A drive at a walking robot's hip bends the knee through a push rod. This crank sits on the drive and moves the rod; 400 are needed a year.

Datum: the centre of the drive's output face, with z pointing into the drive.
- Output: an 18 mm pilot bore, 3 deep, and eight M6 threads on a 68 mm circle, the first at 22.5° from x. A bearing ring of 80 mm bore sits 2.5 mm behind the face and must be kept on.
- The drive's fixed nose is flush with the face from 91 mm diameter outwards.
- Rod: its eye has a plain bush of 16 mm bore, 10 mm wide, centred on z = −15.4 and 40 mm from the axis. It must not slide off.
- Room: the crank turns in a 98 mm bore down to z = −10. A fixed floor lies at z = −22.
- Load: 10.3 kN along the rod, either way, and 270 N m.

With 10.3 kN on a short pin, the root of that pin decides the material. I make the 16 mm journal in one piece with the web, from 42CrMo4. The force acts 5.4 mm from the root: 55.6 N m on 394 mm³ gives 141 MPa. A pressed-in journal would have only the web's 9.4 mm to grip. The bush sees 10,300 / 160 = 64 MPa.

The web is a disc of 84 mm with a small eye round the journal. The eye reaches 48.3 mm from the axis, which leaves 0.7 mm in the bore, and stands 0.6 mm back to clear the drive's fixed nose. The M6 heads are sunk to stay within the web.

A spigot centres the crank, and a rim 2.5 mm long holds the bearing ring. A 6 mm hole through the journal takes a headed pin that keeps the rod on.

The crank is milled from a block in two set-ups. The journal is then ground, since the bush runs on it, and the part is blackened.

The part in CadQuery (millimetres):

```python
"""Knee crank. Its origin is the middle of the drive's output face. The rod's journal stands at +y, in one piece with the web."""

import math
import cadquery as cq

CLEAR, COUNTERBORE = 6.6, 11  # M6


def polar(r, angle, about=(0, 0)):
    return about[0] + r * math.cos(math.radians(angle)), about[1] + r * math.sin(math.radians(angle))


def level(z):
    return cq.Workplane("XY", origin=(0, 0, z))


LIP = 2.5
SLIP = 0.04
SPIGOT, RIM_PLAY = 2.5, 0.4

# The large leg drive
BEARING_D = 80
SHOULDER = BEARING_D + 4
PILOT = 18
OUTPUT_HOLES, OUTPUT_D = 8, 68

KNEE_FACE = 16
THIGH_SPLIT = 6
CRANK = 40
ROD_T = 10
ROD_PIN = 16
ROD_X = 0.6
JOURNAL_END, CRANK_PIN_D = ROD_X - ROD_T / 2 - 0.1, 6

WEB = THIGH_SPLIT - KNEE_FACE
JOURNAL = JOURNAL_END - KNEE_FACE

# The hub, with the rim that holds the output bearing's inner ring and the pilot that centres the crank in the drive's output
rim_r, pilot_r = (BEARING_D + RIM_PLAY) / 2, (PILOT - SLIP) / 2
hub = (
    cq.Workplane("YZ")
    .polyline(
        [
            (0, WEB),
            (SHOULDER / 2, WEB),
            (SHOULDER / 2, LIP),
            (rim_r, LIP),
            (rim_r, 0),
            (pilot_r, 0),
            (pilot_r, SPIGOT),
            (0, SPIGOT),
        ]
    )
    .close()
    .revolve(360, (0, 0), (0, 1))
)

# The arm runs along the common tangents of the hub and the journal's eye
eye, eye_r = (0, CRANK), 8.3
lean = math.degrees(math.acos((SHOULDER / 2 - eye_r) / CRANK))
arm = (
    level(WEB)
    .moveTo(0, 0)
    .lineTo(*polar(SHOULDER / 2, 90 - lean))
    .lineTo(*polar(eye_r, 90 - lean, eye))
    .threePointArc(polar(eye_r, 90, eye), polar(eye_r, 90 + lean, eye))
    .lineTo(*polar(SHOULDER / 2, 90 + lean))
    .close()
    .extrude(-0.6 - WEB)
)

relief = level(-0.6).center(0, CRANK).circle(19 / 2).extrude(LIP + 2)
journal = level(JOURNAL).center(0, CRANK).circle((ROD_PIN - SLIP) / 2).extrude(WEB / 2 - JOURNAL)
crank_pin = level(JOURNAL - 1).center(0, CRANK).circle(CRANK_PIN_D / 2).extrude(30)

screws = level(1).polarArray(OUTPUT_D / 2, 180 / OUTPUT_HOLES, 360, OUTPUT_HOLES).circle(CLEAR / 2).extrude(-20)
heads = level(-3.8).polarArray(OUTPUT_D / 2, 180 / OUTPUT_HOLES, 360, OUTPUT_HOLES).circle(COUNTERBORE / 2).extrude(-20)

result = (
    hub.union(arm, clean=False)
    .cut(relief)
    .union(journal)
    .cut(screws)
    .cut(heads)
    .cut(crank_pin)
)
```
